The frame of a shuttle car has two long beams, joined by eight cross members. Six carry the roller bed; two tie the wheel hoods together. One design should serve all.

- The beams are 100 mm wide. Their facing sides are 980 mm apart and reach from 148 to 298 mm above the floor.
- Bed seats, 40 mm wide along the member, stand on it 432 mm to either side of its middle. Their undersides are 240 mm above the floor. Allow 4 kN on each.
- The hoods' back plates have an opening 82 mm wide for the member, up to 241 mm above the floor.
- The wheels hang from the hoods outside the beams, 197 mm beyond the beams' middle lines. Each carries 7.6 kN when the car is laden.
- Rail tops are at 110 mm; keep 40 mm clear.
- Ends are closed by the joints to the beams.
- 160 a year.

Standard 80 × 80 × 4 mm box tube in S235, sawn square to 980 mm, fits the 82 mm opening with 1 mm on each side. With its top at 240 mm its underside is at 160 mm: 50 mm above the rails, and within the height of the beams, so it can be welded all round.

The seats stand close to the beams, 540 − 432 = 108 mm from their middle lines, and bend a member little: 4,000 × 108 / 27,800 mm³ = 16 MPa. The wheels bend it more, as they twist the beams. If one member took the whole moment of a wheel at each end, that would be 7,600 × 197 / 27,800 mm³ = 54 MPa. Even both together make only 70 MPa, against a yield strength of 235 MPa. The section is chosen for a stiff frame with full welds, not for strength, and a closed tube also resists twist.

Once both ends are welded, the tube is sealed and hot air would blow through the last bead. A 6.6 mm vent in the middle of the underside lets it out, where no dust falls in.

The part in CadQuery (millimetres):

```python
"""Cross tube, along X. The origin is the tube's middle, 200 mm above the floor."""

import cadquery as cq

CLEAR = {5: 5.5, 6: 6.6, 8: 9, 10: 11, 12: 13.5, 16: 17.5}
BEAM = (100, 150, 5, 10)
BEAM_X = 540
BEAM_IN = BEAM_X - BEAM[0] / 2
CROSS = (80, 80, 4, 8)


def make_cross_tube():
    width, height, wall, corner = CROSS
    bore = (
        cq.Workplane("XY")
        .box(2 * BEAM_IN, width - 2 * wall, height - 2 * wall)
        .edges("|X")
        .fillet(corner - wall)
    )
    vent = cq.Workplane("XY", origin=(0, 0, -height / 2)).circle(CLEAR[6] / 2).extrude(wall)
    return (
        cq.Workplane("XY")
        .box(2 * BEAM_IN, width, height)
        .edges("|X")
        .fillet(corner)
        .cut(bore)
        .cut(vent)
    )


result = make_cross_tube()
```
